Each of a pool robot's four wheels needs an outer cover, 240,000 a year. It turns with the wheel and keeps the rubber track from walking off. Set down full of water on the pool deck and turned by hand, the robot can push each track outward with about 25 N at a wheel.

Take radii from the wheel's axis and distances out from the chassis wall:
- The rim ends at 45. Inside it a lip of radius 68.3 spans 42.4 to 43.4. Behind the lip the bore is 69.0, falling to 68.6 further in.
- Ribs inside the wheel reach 34. A hub of radius 15.5 reaches 38.8.
- The track's inner teeth span radius 71.5 to 76.5 and end at 44.5. Its belt lies outside 76.5 and ends at 47.

Stay within 60 of the wall. It must come off with a flat tool for a track change. Sun and chlorine.

The track teeth decide the edge. It reaches radius 75.5, which puts 4 mm of cover over them, and starts at 45.2, leaving 0.7 mm so that it doesn't rub. The belt clears it by 1 mm.

The cover is moulded in ASA, which keeps its colour in the sun, with a wall of 2.6 mm, or 2.1 mm at the wedges. Where the edge meets the spigot it is up to 4.7 mm thick, so look for sink marks there on the first mouldings. A spigot enters the rim, and its bead of radius 68.8 snaps behind the 68.3 lip: 0.5 mm of hold all round, with no screw. The back of the bead slopes at 45°, from radius 68.0 at 42.6 to radius 68.8 at 41.8, so that a flat tool can prise the cover off: a square back would lock on the lip's square face, and the tool would tear the bead. Whether the sloped bead holds 25 N pushed at one side is to be tested. Two slides form the groove behind the bead.

Five large hollows and five small wedges break up the crown. The deepest has its inner face at 43.4, still 4.6 mm clear of the hub. The crown ends at 52.5.

The part in build123d (millimetres):

```python
"""Wheel cover."""

import math
from functools import cache
from build123d import *

WALL = 2.6
RIM_R = 71.5
RIM_TO = 45
RIM_IN = RIM_R - 2.9
CAP_R, CAP_TOP, PETALS = 75.5, 52.5, 5


def outline(corners, inset=0.0):
    """A closed wire through corners (x, y) or (x, y, radius), moved inward by inset."""
    points = [Vector(c[0], c[1]) for c in corners]
    turn = math.copysign(1, sum(a.cross(b).Z for a, b in zip(points, points[1:] + points[:1])))
    spans = []
    for k, p in enumerate(points):
        u, v = (p - points[k - 1]).normalized(), (points[(k + 1) % len(points)] - p).normalized()
        n, m = (Vector(-w.Y, w.X) * turn for w in (u, v))
        p = p + (n + m) * (inset / (1 + n.dot(m)))
        if len(corners[k]) < 3:
            spans.append((p, None, p))
            continue
        r = corners[k][2] - inset * math.copysign(1, u.cross(v).Z * turn)
        half = math.acos(u.dot(v)) / 2
        spans.append((p - u * r * math.tan(half), p + (v - u).normalized() * r * (1 / math.cos(half) - 1), p + v * r * math.tan(half)))
    edges = []
    for (a, mid, b), after in zip(spans, spans[1:] + spans[:1]):
        edges += [Edge.make_three_point_arc(a, mid, b)] if mid is not None else []
        edges.append(Edge.make_line(b, after[0]))
    return Wire(edges)


def around(shape, count, start=0.0):
    return [Rot(0, 0, start + 360 * k / count) * shape for k in range(count)]


SUBTRACT = Mode.SUBTRACT


def petal(inset, z):
    """One of the large hollows of a wheel cover, along +X."""
    return Pos(0, 0, z) * outline([(2, 0, 8), (57, -27, 16), (66, 0, 22), (57, 27, 16)], inset)


def wedge(inset, z):
    """One of the small hollows between them."""
    return Pos(0, 0, z) * outline([(38, 0, 1), (64, -7, 2.4), (64, 7, 2.4)], inset)


@cache
def wheel_cover_body(wall):
    edge, spigot = CAP_TOP - 3.5, RIM_IN - 0.5
    with BuildPart() as body:
        with BuildSketch(Plane.XZ):
            with BuildLine():
                crown = ThreePointArc((0, CAP_TOP - wall), (35, CAP_TOP - 0.7 - wall), (68 - wall * 1.2, CAP_TOP - 2.6 - wall * 0.9))
                if wall:
                    Polyline(crown @ 1, (spigot - wall, edge - wall), (spigot + 0.2 - wall, 30), (0, 30), crown @ 0)
                else:
                    Polyline(crown @ 1, (CAP_R - 1.5, edge - 0.8), (CAP_R, edge - 2.2), (CAP_R, RIM_TO + 0.2), (spigot, RIM_TO + 0.2), (spigot - 0.1, RIM_TO - 2.4),
                             (spigot + 0.7, RIM_TO - 3.2), (spigot + 0.7, RIM_TO - 3.8), (spigot - 0.4, RIM_TO - 7), (0, RIM_TO - 7), crown @ 0)  # the bead's back slopes, so that the cover prises off
            make_face()
        revolve(axis=Axis.Z)
        add(around(Solid.make_loft([petal(5.5 - wall * 0.5, CAP_TOP - 6.5 - wall), petal(-0.5 - wall * 0.5, CAP_TOP + 0.2 - wall * 0.9)], ruled=True), PETALS), mode=SUBTRACT)
        add(around(Solid.make_loft([wedge(0.8 - wall * 0.7, CAP_TOP - 5 - wall * 0.8), wedge(-0.4 - wall * 0.7, CAP_TOP)], ruled=True), PETALS, 180 / PETALS), mode=SUBTRACT)
    return body.part


@cache
def make_wheel_cover():
    """Its edge stands 4 over the teeth of the track, and keeps the track on."""
    with BuildPart() as cover:
        add(wheel_cover_body(0))
        add(wheel_cover_body(WALL), mode=SUBTRACT)
    return cover.part


result = make_wheel_cover()
```
